Needed 20 times a year, this bar carries a harness cable's pull, 100 N daily and 250 N in a tug, to the lever that closes a prosthetic hand. It slides 26.2 mm upward, and 2.3 mm more to a stop, in a channel 38.2 mm wide and 9.8 mm deep. Measure y from the channel's centre, depth from its floor and z from the lever's pin with the hand open. The 3 × 10 mm pin lies at y 11.9, depth 4.8, square to a 3 mm lever, about 10 mm high, that comes in 30° askew and swings from 31.5° below level, hand open, to 22.9° above it, hand shut, and 27.1° at the stop. The cable's 4.8 mm ball hangs in line above it, under a steel seat 9 × 8.2 × 1.5 mm whose underside is at z 10.6. A 9 mm return spring presses down at y 0, depth 4.95, z -18.2, round a 6.4 mm rod that reaches 30 mm past the spring's foot when shut. A 3 mm stop screw enters at z 10.3, depth 3.8, to y -16.5. The channel's roof is at z 43.3.

Printed PETG suits a wide slider, provided that the pull runs along its layers; so it is printed on its front face. It is 37.8 mm wide, which leaves 0.2 mm a side.

The ball's steel seat slides into a slot from behind and spreads 250 N over about 50 mm², or 5 MPa. The lever's pin bears on 2 × 3.2 mm of its length beside a 3.6 mm slot: 250 / 19 = 13 MPa.

Inside the base the bar is 9.3 mm thick and forks round the spring with a 9.8 mm gap. Below, it thins to 7 mm and is hollow at the back; a 7.2 mm hole under the spring lets the rod pass.

A side rebate runs past the stop screw. Its ends meet the screw after 28.5 mm upward and 0.6 mm downward, which also keeps the bar captive. Pockets in the back leave 1.6 mm walls, but the rod's hole thins the lower pocket's front wall to 1.05 mm.

The part in CadQuery (millimetres):

```python
"""Pull bar. Its y is the brief's; the channel's floor is at x = -7.2, with depth toward -x, and the lever's pin, hand open, at z = -11.84."""

from math import acos, atan2, cos, degrees, dist, radians, sin, tan
import cadquery as cq


def polar(r, angle, at=(0, 0)):
    return at[0] + r * cos(radians(angle)), at[1] + r * sin(radians(angle))


def bearing(a, b):
    return degrees(atan2(b[1] - a[1], b[0] - a[0]))


GAP = 0.2  # between printed faces that slide
PIN_D = 3  # the lever's pin
PIN_GRIP = 0.02
PIN_HOLE = PIN_D - PIN_GRIP
LEAD = 0.4  # lead-in and edge chamfers
SHEET = 3
THIN_SHEET = 1.5
PLATE_T, LAYER_T = 6, 13
LAYER_X = -PLATE_T - LAYER_T
FINGER_YAW, FINGER_Y, FINGER_OUT, FINGER_Z = 30, 5, 26, 46.7
ROOT_SWING = 70.5  # from the open stop until the tip meets the palm
CRANK_PIN = polar(9, 188)
FULCRUM = (-14.5, -43)
LEVER_TILT, LEVER_PIN = 31.5, polar(11.5, 143.5)  # the lever's droop when open, and its pin for the push links, from the fulcrum
BAR_W, BAR_X, BAR_BOTTOM = 37.8, (-14.5, -7.5), -59  # width
BAR_WALL = 1.6  # round the pockets in its back
LEG_BACK, LEG_FOOT, LEG_GAP = -16.8, -36, 9.8  # inside the base the bar is thicker and forks round the spring
CABLE_X, BAR_PIN_L, BAR_HEAD = -12, 10, 14.6  # the line of the cable and of the bar's pin, and the bar's top above that pin
HEAD_SLOT = [(-9, -8.2), (9, -8.2), (9, 12), (6.5, 12), (0, 6.6), (-9, 6.6)]  # room for the lever, from the bar's pin
RESERVE, OPEN_RESERVE = 2.3, 0.6  # the bar's further travel to the stop screw, closed and open; closed, it takes up the play and builds the pinch
STOP_X = -11
STOP_Z = -1.5
STOP_D = 3
STOP_LAND = 2.8
BALL_ROOM = 5.2
BALL_SEAT = 3.8
BALL_PLATE_UP, BALL_PLATE_W, BALL_PLATE_X = 10.6, 9, (-4.7, 3.5)  # the steel seat of that ball
SPRING_FOOT = -30
GUIDE_HOLE = 7.2


def middle(span):
    return (span[0] + span[1]) / 2


def length(span):
    return abs(span[1] - span[0])


def block(x, y, z, radius=0):
    """A box between three spans, with its edges along x rounded."""
    body = cq.Workplane("XY").box(length(x), length(y), length(z)).translate((middle(x), middle(y), middle(z)))
    return body.edges("|X").fillet(radius) if radius else body


def turned_by(point, angle, at=(0, 0)):
    return polar(point[1], angle + 90, polar(point[0], angle, at))


def drive(root):
    """How far the lever has risen when the root has turned so far."""
    k, arm = turned_by(CRANK_PIN, -root), dist((0, 0), LEVER_PIN)
    span = dist(FULCRUM, k)
    way = bearing(FULCRUM, k) + degrees(acos((arm**2 + span**2 - PUSH_L**2) / (2 * arm * span)))
    return bearing(FULCRUM, PUSH_FOOT) - way


PUSH_FOOT = turned_by(LEVER_PIN, LEVER_TILT, FULCRUM)
PUSH_L = dist(PUSH_FOOT, CRANK_PIN)
LEVER_SWING = drive(ROOT_SWING)
LEVER_REACH = FULCRUM[0] + FINGER_OUT - CABLE_X / cos(radians(FINGER_YAW))
STROKE = LEVER_REACH * (tan(radians(LEVER_TILT)) + tan(radians(LEVER_SWING - LEVER_TILT)))
CABLE_Y = FINGER_Y - CABLE_X * tan(radians(FINGER_YAW))
BAR_PIN_Z = FINGER_Z + FULCRUM[1] - LEVER_REACH * tan(radians(LEVER_TILT))
BAR_HEAD_AT = cq.Plane(
    origin=(CABLE_X, CABLE_Y, BAR_PIN_Z),
    xDir=(cos(radians(FINGER_YAW)), -sin(radians(FINGER_YAW)), 0),
    normal=(-sin(radians(FINGER_YAW)), -cos(radians(FINGER_YAW)), 0),
)
SPRING_X = middle((LEG_BACK, BAR_X[1]))

top, seat, slot_foot = BAR_PIN_Z + BAR_HEAD, BAR_PIN_Z + BALL_PLATE_UP, BAR_PIN_Z + HEAD_SLOT[0][1]
pin_mouth = cq.Workplane(BAR_HEAD_AT).workplane(offset=BAR_PIN_L / 2 + 1)

bar = block(BAR_X, (-BAR_W / 2, BAR_W / 2), (BAR_BOTTOM, top), 1.5)
# thicker where it is guided
bar = bar.union(block((LEG_BACK, BAR_X[0]), (-BAR_W / 2, BAR_W / 2), (LEG_FOOT, top), 1.5))
# fork round the spring
bar = bar.cut(block((LEG_BACK, LEG_BACK + LAYER_T), (-LEG_GAP / 2, LEG_GAP / 2), (SPRING_FOOT, top)))

# pockets that lighten it
pocket_x = (BAR_X[1] - BAR_WALL - LAYER_T, BAR_X[1] - BAR_WALL)
for across, up in (
    ((BAR_WALL - BAR_W / 2, BAR_W / 2 - BAR_WALL), (BAR_BOTTOM + BAR_WALL, LEG_FOOT - GAP)),
    ((STOP_LAND + BAR_WALL - BAR_W / 2, -LEG_GAP / 2 - BAR_WALL), (SPRING_FOOT, top - BAR_WALL)),
    ((LEG_GAP / 2 + BAR_WALL, BAR_W / 2 - BAR_WALL), (SPRING_FOOT, slot_foot - BAR_WALL)),
):
    bar = bar.cut(block(pocket_x, across, up, BAR_WALL))

# way of the spring's guide
bar = (
    bar.copyWorkplane(cq.Workplane("XY", origin=(0, 0, SPRING_FOOT)))
    .pushPoints([(SPRING_X, 0)])
    .cskHole(GUIDE_HOLE, GUIDE_HOLE + LEAD, 90, depth=SPRING_FOOT - BAR_BOTTOM)
)

# rebate whose ends meet the stop screw
rebate_x = STOP_X + STOP_D / 2 + GAP
bar = bar.cut(
    block(
        (rebate_x - LAYER_T, rebate_x),
        (-BAR_W / 2, STOP_LAND - BAR_W / 2),
        (STOP_Z - STOP_D / 2 - STROKE - RESERVE, STOP_Z + STOP_D / 2 + OPEN_RESERVE),
    )
)

# slot for the lever
bar = bar.cut(cq.Workplane(BAR_HEAD_AT).polyline(HEAD_SLOT).close().extrude(SHEET / 2 + 1.5 * GAP, both=True))
# its slanted wall ends square
bar = bar.cut(block((LEG_BACK, LEG_BACK + BAR_WALL), (CABLE_Y, CABLE_Y + SHEET), (slot_foot, seat)))

# a flat for the reamer
bar = bar.cut(pin_mouth.rect(LAYER_T, PIN_D + 2).extrude(PIN_D + 2))
bar = (
    bar.copyWorkplane(pin_mouth)
    .pushPoints([(0, 0)])
    .cskHole(PIN_HOLE, PIN_HOLE + 2 * LEAD, 90, depth=BAR_PIN_L + 1)
)

# rooms for ball and shank, open at the back
for wide, low, high in ((BALL_ROOM, seat - BALL_ROOM, seat), (BALL_SEAT, seat, top)):
    bar = bar.cut(
        cq.Workplane("XY", origin=(middle((LAYER_X, CABLE_X)), CABLE_Y, low))
        .slot2D(length((LAYER_X, CABLE_X)) + wide, wide)
        .extrude(high - low)
    )

# slot for the ball's plate
bar = bar.cut(
    block(
        (LAYER_X, CABLE_X + BALL_PLATE_X[1]),
        (CABLE_Y - BALL_PLATE_W / 2 - GAP / 2, CABLE_Y + BALL_PLATE_W / 2 + GAP / 2),
        (seat - GAP / 2, seat + THIN_SHEET),
    )
)

result = bar
```
